Driven end of a beach cleaner's tine rotor.

- Datum: end face of the rotor's bar, distances outward along the axis.
- Bar: 30 mm square, stainless, with a central bore of 18 mm, 22 deep. The joint is permanent.
- Bearing: 25 mm bore, held by a set screw. It takes up 20 to 56 mm from the datum, its middle at 35.
- Chain sprocket: 25 mm bore with a keyway for an 8 × 7 × 25 key. Teeth at 81 mm, hub reaching in to 57. Pitch radius 28 mm.
- A guard's inner face lies at 91 mm.
- Torque: 13 Nm, 33 at peak, at 250 rpm.
- Wet salt sand all round. 40 a year.

Bearing and sprocket share a 25 mm bore, so the outer part is a plain 25 mm shaft, 87 mm long, ending 4 mm short of the guard. A spigot of 17.9 mm centres it in the bar. It is 20 mm long in a 22 mm bore, so the shoulder seats on the bar's face, where it is welded.

At peak the chain pulls 33 / 0.0283 = 1,170 N, 46 mm outside the bearing's middle. That is 54 Nm, or 35 MPa of bending in the shaft. Stainless 316 carries this easily, welds to the bar and resists rust under the bearing.

It is turned from bright bar. The keyway, 8 mm wide and 4 deep, is milled 25 mm long with round ends. It starts 2.5 mm beyond the bearing, so the bearing sits on a full round.

CAD program (build123d, mm):

```python
"""Drive stub. z runs along the rotor's axis from the middle of its bar: the datum, the bar's end face, lies at z = -385, and outward is -z."""

from build123d import *

SHAFT_D = 25
ROTOR_CHAIN_X = -466
ROTOR_HALF = 385
KEY_LENGTH = 25
DRIVE_STUB = (-472, -ROTOR_HALF, (ROTOR_CHAIN_X + 10,))
STUB_SEAT = (18, 22)


def turned(profile):
    """A round piece about z from its half section, (radius, z)."""
    with BuildPart() as part:
        with BuildSketch(Plane.XZ):
            Polygon(*profile, align=None)
        revolve(axis=Axis.Z)
    return part.part


def key_seats(radius, middles, width, depth, length):
    """Rooms of round-ended keyways on +x of a shaft along z."""
    with BuildPart() as part:
        with BuildSketch(Plane.YZ.offset(radius - depth)):
            with Locations(*[(0, z) for z in middles]):
                SlotOverall(length, width, rotation=90)
        extrude(amount=depth + 1)
    return part.part


start, end, keys = DRIVE_STUB
r, spigot, tip = SHAFT_D / 2, STUB_SEAT[0] / 2 - 0.05, end + STUB_SEAT[1] - 2
with BuildPart() as part:
    add(turned([(0, start), (r - 1, start), (r, start + 1), (r, end), (spigot, end), (spigot, tip - 1), (spigot - 1, tip), (0, tip)]))
    add(key_seats(r, keys, 8, 4, KEY_LENGTH), mode=Mode.SUBTRACT)

result = part.part
```
